A robot's electronics are wired at the bench on one carrier, then lowered into the hull. Datum: the hull's middle, x along, y across; mm.

- Rests on two ledges, from y = ±166 outward and flat for x = ±135, with M4 threads at (±100, ±174). The hull is welded, so these wander.
- Goes in through an opening of 532 × 370
- Cables pass at both ends, beyond x = ±220
- Eleven units, 4.6 kg in all, each on two M4 screws, spaced ± along x about its centre: (−112, −102) ±92; (62, −122) ±62; (130, 87) ±57; (130, −50), (130, 0) and (130, 50) ±72; (0, 0) ±25; (−130, 0) ±57; (0, 120) ±42; (130, 125) ±52; (0, 60) ±37
- A circuit board on nine M3 standoffs about (−133, 98), at x −73, 0, 73 and y −55, 0, 55
- 50 a year

Once the carrier is in the hull, its underside is hard to reach. So every unit screws into a thread in the plate itself, and there are no loose nuts. That asks for some thickness: 6.35 mm gives an M4 screw nine turns.

The plate is 430 × 324 mm, which leaves the ends free for cables and fits between the ledges. On each long side a tab, 240 mm long, reaches out to y = ±183 and rests 17 mm on the ledge. Over the tabs it is 366 mm wide, so it passes the opening with about 2 mm a side.

The four fixing holes are 5.5 mm for M4 screws. That takes up the weldment's error without drilling on site.

Laser-cut 6061 suits 50 a year, with the threads cut in a jig. It is light and spreads the units' heat. Anodising protects it.

The model, in CadQuery:

```python
"""Tray."""

import cadquery as cq

T48 = 4.76
T64 = 6.35
CLEAR = {3: 3.4, 4: 4.5, 5: 5.5, 6: 6.6, 8: 9}
TIER_Y = 190
OPENING_Y = TIER_Y - T48
TRAY_X = 215
TRAY_Y = 162
TRAY_SCREWS = [(x, y) for x in (-100, 100) for y in (-174, 174)]
UNITS = {  # length, width, height, and places on the tray
    "Computer": ((170, 110, 60), [(-112, -102)]), "Converter": ((110, 70, 40), [(62, -122)]), "Safety relay": ((100, 22.5, 100), [(130, 87)]),
    "Servo drive": ((130, 36, 95), [(130, -50), (130, 0), (130, 50)]), "Inertial unit": ((36, 36, 20), [(0, 0)]), "Ethernet switch": ((100, 60, 30), [(-130, 0)]),
    "Radio": ((70, 55, 25), [(0, 120)]), "Barrier block": ((90, 40, 70), [(130, 125)]), "Stop receiver": ((60, 40, 30), [(0, 60)])}
EAR = 7
BOARD_AT = (-133, 98)
BOARD_HOLES = [(u, v) for u in (-73, 0, 73) for v in (-55, 0, 55)]


def pair(half, centre=(0, 0)):
    return [(centre[0] + half, centre[1]), (centre[0] - half, centre[1])]


def moved_by(points, u, v):
    return [(a + u, b + v) for a, b in points]


def unit_screws():
    return [p for size, places in UNITS.values() for place in places for p in pair(size[0] / 2 + EAR, place)]


def rounded_plate(length, width, radius):
    return cq.Workplane("XY").box(length, width, T64, centered=(True, True, False)).edges("|Z").fillet(radius)


result = (
    rounded_plate(2 * TRAY_X, 2 * TRAY_Y, 10)
    .union(rounded_plate(240, 2 * OPENING_Y - 4, 6))
    .faces(">Z").workplane(origin=(0, 0, T64))
    .pushPoints(TRAY_SCREWS).hole(CLEAR[5])  # wide, for the weldment's tolerance
    .pushPoints(unit_screws()).hole(4)
    .pushPoints(moved_by(BOARD_HOLES, *BOARD_AT)).hole(3)
)
```
